- Plate that travels with the chuck of a wafer grinder and closes the gap under the grinding chamber's partition at both ends of the travel, so that no hand gets in and little spray gets out.
- Datum: middle of the chuck's face, y to the rear, z up.
- The partition is 2 mm thick. It stands at y 238 to 240 during loading, and at y −192 to −190 during grinding. Its opening is 438 mm wide; splash plates end at z 5.
- Six posts carry the plate: tops at z −7.5, x ±196, y −183, 0 and 183, tapped M3.
- A ring of 304 mm diameter turns round the chuck. A knob on it reaches radius 167 and is turned by finger from above.
- The wheel sweeps over the plate at z 0.
- Walls at y −196 and 266.
- Operators lean a hand on it. Slurry, daily hosing.
- 50 a year.

The partition's two places decide the length. The deck runs from y −192 to 245, 437 mm. It reaches 5 mm past the partition during loading and lies flush with its front face during grinding. At 430 mm wide it passes the opening with 4 mm on each side.

It is 1.5 mm 304 sheet, cut, bent and passivated, which stands slurry and hosing. On its posts the top lies at z −6, clear of the wheel and 11 mm under the splash plates.

The round opening is 350 mm. That leaves 23 mm round the turning ring for a finger, and 8 mm beyond the knob.

In front of the opening only 17 mm of sheet remains, and it would sag under a hand. All four edges are therefore folded down by 25 mm. That skirt has about 1.5 × 25³ / 12 = 1950 mm⁴ against 5 mm⁴ for the flat strip. Its corners stay open, so nothing is welded.

CAD program (FreeCAD, mm):

```python
"""Deck."""

import math
import FreeCAD as App
import Part
from FreeCAD import Vector

X, Y, Z = Vector(1, 0, 0), Vector(0, 1, 0), Vector(0, 0, 1)


def both(half, middle=0):
    return middle - half, middle + half


CLEARANCE = {3: 3.4, 4: 4.5, 5: 5.5, 6: 6.6, 8: 9, 10: 11, 16: 17.5}
SHEET = 1.5
DECK_X, DECK_Y, DECK_Z, DECK_HOLE_D, DECK_POSTS = 215, (-192, 245), -6, 350, (both(196), (0, *both(183)))
DECK_SKIRT = 25


def flange(start, end, out, up, leg, t=SHEET):
    """A square bend of inner radius t, beginning on the line start to end of the outer face."""
    def at(u, v):
        return start + out * u + up * v

    def bend(r):
        k = r * math.sqrt(0.5)
        return Part.Arc(at(0, 2 * t - r), at(k, 2 * t - k), at(r, 2 * t)).toShape()

    sides = Part.makePolygon([at(2 * t, 2 * t), at(2 * t, leg), at(t, leg), at(t, 2 * t)])
    root = Part.makeLine(at(0, t), at(0, 0))
    profile = Part.Wire([bend(2 * t), *sides.Edges, bend(t), root])
    return Part.Face(profile).extrude(end - start)


def drill(x, y, d):
    """A cutter that passes through the sheet."""
    return Part.makeCylinder(d / 2, 3 * SHEET, Vector(x, y, DECK_Z - 2 * SHEET))


# the flat sheet, between the bends
u0, u1 = both(DECK_X - 2 * SHEET)
v0, v1 = DECK_Y[0] + 2 * SHEET, DECK_Y[1] - 2 * SHEET
sheet = Part.makeBox(u1 - u0, v1 - v0, SHEET, Vector(u0, v0, DECK_Z - SHEET))

# the skirt bears a leaning hand
a, b, c, d = [Vector(u, v, DECK_Z) for u in (u0, u1) for v in (v0, v1)]
skirt = [
    flange(start, end, out, -Z, DECK_SKIRT)
    for start, end, out in ((a, b, -X), (c, d, X), (a, c, -Y), (b, d, Y))
]
deck = sheet.multiFuse(skirt).removeSplitter()

holes = [drill(0, 0, DECK_HOLE_D)]
holes += [drill(x, y, CLEARANCE[3]) for x in DECK_POSTS[0] for y in DECK_POSTS[1]]
deck = deck.cut(Part.makeCompound(holes))

result = deck
Part.show(result)
```
